This is the closing half of a hollow drone pylon, a strut with a motor housing and a landing leg, fitted last over the wiring. Places are (aft, up) from the wing's chord line, in mm; the joint is a flat mid-plane. The other half has 4.2 mm spigots, 1 high, at (72, 17), (243, 161), (43.5, 84) and (80, 162), and takes 2.2 mm screws at the first two and at (47, 164) and (47, 144). The last two also clamp a motor mount's 2 mm lugs, the lower one 2 mm inside this half. The mount's 31 mm flange lies on an axis at height 154, its rear face 41 aft. The strut's end, at height 8, is 31 to 87 aft and 16.6 wide. In it the halves trap two M2 square nuts, 4 mm across and 1.2 high, that lie at height 9.5, 37 and 77 aft, for the screws of the pylon's foot. They also hold a plug 7 mm wide, 54 aft and with its middle 2.5 mm inside this half, by a groove in each flank, 14 × 1.4 mm and 0.8 deep, at height 11.4. The other half's glued lips reach 2.5 mm into this one along the strut's edges and 1.5 mm along the leg's. Half of the pylons carry a stuck-on antenna whose 2.8 mm plug enters at (61, 152). Landing puts 120 N on the leg's end at (256, 161). The yearly number is 3,000.

Closing the pylon means taking the screws' heads, so this half has four sunk wells, 4.9 mm across, that open outward. The two at the motor mount seat 2.8 and 4.8 mm from the mid-plane. The 2 mm step follows the offset lug, so both lugs are clamped through equal thickness.

PA6-GF30 with a 1 mm wall suits the load: with both halves bonded, the strut's root carries 120 N × 153 mm / 1,070 mm³ = 17 MPa.

Four tight holes would fight each other over 220 mm of moulding. So the spigot at (72, 17) has a round 4.4 mm hole, the one at (243, 161) a slot, and the other two sit in 4.7 mm holes filled with glue, where they take shear.

A 3.2 mm hole passes the antenna's plug. One shell serves all pylons of this hand, so on those without an antenna the bare hole would let rain in on live wiring. There a 10 mm disc of weatherproof adhesive film shuts it. It is stuck on the outside before the shell is fitted, and grips on a rim 3.4 mm wide all round the hole.

The part in CadQuery (millimetres):

```python
"""Inner pylon shell B."""

import math

import cadquery as cq

BOND = 0.05  # a glue line
PLUG_Y = 54
MOTOR_Z = 154
PYLON_WALL, TANG_Z = 1, 8
STRUT = [(TANG_Z, 31.2, 86.8, 8.3), (26, 31, 87, 8.5), (70, 35, 88, 8.3), (122, 39, 89, 8.2), (132, 38, 91, 9), (140, 37, 92, 11.5), (150, 40, 88, 12)]  # z, front, rear, half width
POD = [(30, 137, 171, 17, 2), (38, 136, 172, 18, 2), (74, 136, 172, 18, 2), (86, 137, 172, 15, 2.2), (97, 138, 172, 10.5, 3), (110, 139, 172, 9.5, 3.8), (180, 145, 171, 8.5, 4), (256, 152, 170, 7.8, 4)]  # y, inner edge, outer edge, half width, fullness
PYLON_SCREWS = [(47, 164, 2.8), (47, 144, 4.8), (243, 161, 2.5), (72, 17, 3)]  # y, z, then from the parting: the head's seat
PYLON_PINS = [(43.5, 84), (80, 162)]  # spigots that take the shear between the glued shells
TANG_SCREWS, TANG_NUT, TANG_RIB, TANG_DRAFT = (37, 77), (4, 1.2), 1.5, 1  # y of the two M2 screws that draw the strut on to its seat; their square nuts' flats and height, and the rib under each
PATCH_AT = (61, 152)
MOUNT_FLANGE_D = 31
MOUNT_REAR_Y = 41
MOUNT_FLANGE_T = 2.4
LUG_T, LUG_REACH, LUG_RADII, LUG_HOLE, LUG_DRAFT = 2, 9.5, (6.5, 14.2), 2.4, 1.5  # the mount's lugs, which the two nacelle screws clamp
LUG_INBOARD = (0, 2)  # the lug nearer the wing is offset, so a mount goes in one way round and only into a pylon of its own hand
PYLON_PLUG = (7, 20, 8)
PLUG_INBOARD = 2.5
PLUG_GROOVE = (0.8, 14, 1.4, 11.4)  # depth, length, width and height of the grooves by which the shells hold it
COAX_PLUG = (2.8, 5)
LUG_SCREW = (PYLON_SCREWS[0][1] - MOTOR_Z, MOUNT_REAR_Y - PYLON_SCREWS[0][0])  # from the mount's axis, and its z


def along(rows, at):
    """The values of a table at a place, on a curve through its rows that never overshoots them."""
    at = min(max(at, rows[0][0]), rows[-1][0])
    k = min(sum(r[0] <= at for r in rows) - 1, len(rows) - 2)
    step = rows[k + 1][0] - rows[k][0]
    t, values = (at - rows[k][0]) / step, []
    for i in range(1, len(rows[0])):
        rates = [(b[i] - a[i]) / (b[0] - a[0]) for a, b in zip(rows, rows[1:])]
        slopes = [rates[0], *(2 * p * q / (p + q) if p * q > 0 else 0 for p, q in zip(rates, rates[1:])), rates[-1]]
        values.append((1 + 2 * t) * (1 - t) ** 2 * rows[k][i] + t * (1 - t) ** 2 * step * slopes[k] + t * t * (3 - 2 * t) * rows[k + 1][i] + t * t * (t - 1) * step * slopes[k + 1])
    return values


def steps(first, last, count):
    return [first + (last - first) * k / count for k in range(count + 1)]


def tan(degrees):
    return math.tan(math.radians(degrees))


def closed(points):
    """A wire through a spline, closed by a straight line."""
    points = [cq.Vector(*p) for p in points]
    spline = cq.Edge.makeSpline(points, parameters=[float(k) for k in range(len(points))])
    return cq.Wire.assembleEdges([spline, cq.Edge.makeLine(points[-1], points[0])])


def peg(at, way, length, d, angle=0.0):
    """A round pin, boss or hole from a point; it narrows by its draft angle as it goes."""
    at, way = cq.Vector(*at), cq.Vector(*way)
    if angle:
        return cq.Solid.makeCone(d / 2, d / 2 - length * tan(angle), length, at, way)
    return cq.Solid.makeCylinder(d / 2, length, at, way)


def drafted(plane, width, length, height, angle):
    """A block that runs along a plane's y axis; it narrows by its draft angle as it goes."""
    inset = length * tan(angle)
    return cq.Workplane(plane).wedge(width, length, height, inset, inset, width - inset, height - inset, centered=(True, False, True))


def rib(start, y, z, length, width):
    """A rectangular boss from x = start into the wall, where it is wider by its draft."""
    end, angle = 12, 0.6
    grow = 2 * (end - start) * tan(angle)
    plane = cq.Plane(origin=(end, y, z), xDir=(0, 1, 0), normal=(0, 0, 1))
    return drafted(plane, length + grow, end - start, width + grow, angle)


def half_oval(width, low, high, fullness, wall):
    """Half a rounded section that stands on x = 0, from low to high, as (x, place); it has draft along x and runs on past x = 0."""
    width, mid, half, points = width - wall, (low + high) / 2, (high - low) / 2 - wall, []
    for t in steps(-1, 1, 14):
        full = fullness[t > 0]
        x = width * max(math.cos(t * math.pi / 2), 0) ** (0.5 + 1 / full) * (abs(t) < 1)
        points.append((x, mid + math.copysign((1 - (x / width) ** full) ** (1 / full) * (half - 0.04 * x), t)))
    return [(-1.8, mid - half - 0.07), *points, (-1.8, mid + half + 0.07)]


def strut_section(z, wall=0.0):
    front, rear, width = along(STRUT, z)
    return half_oval(width, front, rear, (2.3, 2), wall)


def strut_stations(wall):
    return [*steps(TANG_Z + wall - 1, 110, 9), *steps(110, STRUT[-1][0] + wall, 7)[1:]]


def pod_stations(wall):
    return [*steps(POD[0][0] - 1 - wall, 114, 14), *steps(114, POD[-1][0] + 1 + wall, 11)[1:]]


def strut_skin(wall=0.0):
    return cq.Solid.makeLoft([closed([(x - 0.4 * (x < 0), y, z) for x, y in strut_section(z, wall)]) for z in strut_stations(wall)])


def pod_skin(wall=0.0):
    """The nacelle, which runs back into the leg."""
    sections = []
    for y in pod_stations(wall):
        low, high, width, full = along(POD, y)
        sections.append(closed([(x, y, z) for x, z in half_oval(width, low, high, (2, full), wall)]))
    return cq.Solid.makeLoft(sections)


def over_seat():
    """All above the strut's end, which has draft toward both sides."""
    rise = 20 * tan(TANG_DRAFT)
    outline = [(0, TANG_Z), (20, TANG_Z + rise), (20, 40), (-20, 40), (-20, TANG_Z + rise)]
    return cq.Workplane("XZ").polyline(outline).close().extrude(-120)


def pylon_bounds():
    """What a shell may fill: x from the parting, with draft on the nacelle's front, the leg's end and the tang's end."""
    front, rear = POD[0][0], POD[-1][0]
    outline = [(front, TANG_Z), (rear, TANG_Z), (rear, 200), (front, 200)]
    return cq.Workplane("YZ").polyline(outline).close().extrude(30, taper=TANG_DRAFT)


def pylon_body(wall):
    return cq.Workplane(obj=strut_skin(wall)).union(pod_skin(wall))


def pylon_half():
    """The half shell on +x, with one rib that pilots the motor mount's flange and one that it stops on."""
    flange, back, bore = MOUNT_REAR_Y - MOUNT_FLANGE_T, MOUNT_REAR_Y + 0.1, MOUNT_FLANGE_D / 2 + 0.08
    ribs = (
        cq.Workplane("XY", origin=(0, 0, MOTOR_Z))
        .polyline([(bore + 0.5, flange - 0.6), (22, flange - 0.9), (22, flange + 1), (bore, flange + 0.8), (bore, flange)])
        .close()
        .polyline([(LUG_RADII[1] + 0.3, back), (22, back - 0.18), (22, back + 1.7), (LUG_RADII[1] + 0.3, back + 0.9)])
        .close()
        .revolve(360, (0, 0), (0, 1))
    )
    return pylon_body(0).cut(pylon_body(PYLON_WALL).cut(ribs)).intersect(pylon_bounds())


def lug_thickness(z):
    return LUG_T + 2 * (z - LUG_SCREW[1]) * tan(LUG_DRAFT)


def pylon_shell():
    """The inboard shell takes the screws' heads. With the outboard one it traps the two nuts by which the foot is screwed on."""
    inside, holes, (flats, nut_h) = [], [], TANG_NUT
    for (y, z, seat), start, bore in zip(PYLON_SCREWS, (*LUG_INBOARD, 0, 0), (LUG_HOLE, LUG_HOLE, 2.9, 2.9)):
        inside.append(peg((start, y, z), (1, 0, 0), 20, 7, -0.6))
        holes += [peg((seat, y, z), (1, 0, 0), 20, 4.9, -0.6), peg((0, y, z), (1, 0, 0), seat, bore)]

    nut_z, top = TANG_Z + TANG_RIB + (nut_h + 0.2) / 2, TANG_RIB + nut_h + 0.2 + PYLON_WALL
    for y in TANG_SCREWS:
        inside.append(rib(0, y, TANG_Z, flats + 0.2 + 2 * PYLON_WALL, 2 * top).intersect(over_seat()))
        holes += [
            cq.Workplane("YZ", origin=(0, y, nut_z)).rect(flats + 0.2, nut_h + 0.2).extrude(flats / 2 + 0.1),
            peg((0, y, TANG_Z - 1), (0, 0, 1), top + 1.3, 2.4),
        ]

    pin_clip = pylon_body(PYLON_WALL + 0.1)
    for y, z in PYLON_PINS:
        inside.append(peg((0, y, z), (1, 0, 0), 20, 6.4, -0.6))
        mouth = cq.Workplane(origin=(0, y, z)).box(2, 6, 6)
        holes.append(pin_clip.union(mouth).intersect(peg((-1, y, z), (1, 0, 0), 20, 4.7, 0.6)))

    # spigots: one in a hole and one in a slot set the shells to each other
    holes += [
        peg((0, *PYLON_SCREWS[3][:2]), (1, 0, 0), 1.2, 4.4),
        cq.Workplane("YZ", origin=(0, *PYLON_SCREWS[2][:2])).rect(5.4, 4.4).extrude(1.2).edges("|X").fillet(2.1),
    ]

    depth, length, width, height = PLUG_GROOVE
    inside.append(rib(PYLON_PLUG[0] / 2 - depth + BOND + PLUG_INBOARD, PLUG_Y, height, length, width))

    shell, pylon_clip = pylon_half(), pylon_body(PYLON_WALL / 2)
    for boss in inside:
        shell = shell.union(pylon_clip.intersect(boss))
    for hole in holes:
        shell = shell.cut(hole)
    for x, way in zip(LUG_INBOARD, (1, -1)):
        plane = cq.Plane(origin=(x, MOUNT_REAR_Y + 1.9, MOTOR_Z + way * LUG_SCREW[0]))
        shell = shell.cut(drafted(plane, lug_thickness(-1.9), LUG_REACH + 1 - 1.9, 2 * (LUG_RADII[1] - LUG_SCREW[0]), LUG_DRAFT))
    return shell


# a hole for the flat antenna's plug and lead; on pylons without one, a 10 mm disc of film shuts it
result = pylon_shell().cut(peg((0, *PATCH_AT), (1, 0, 0), 20, COAX_PLUG[0] + 0.4))
```
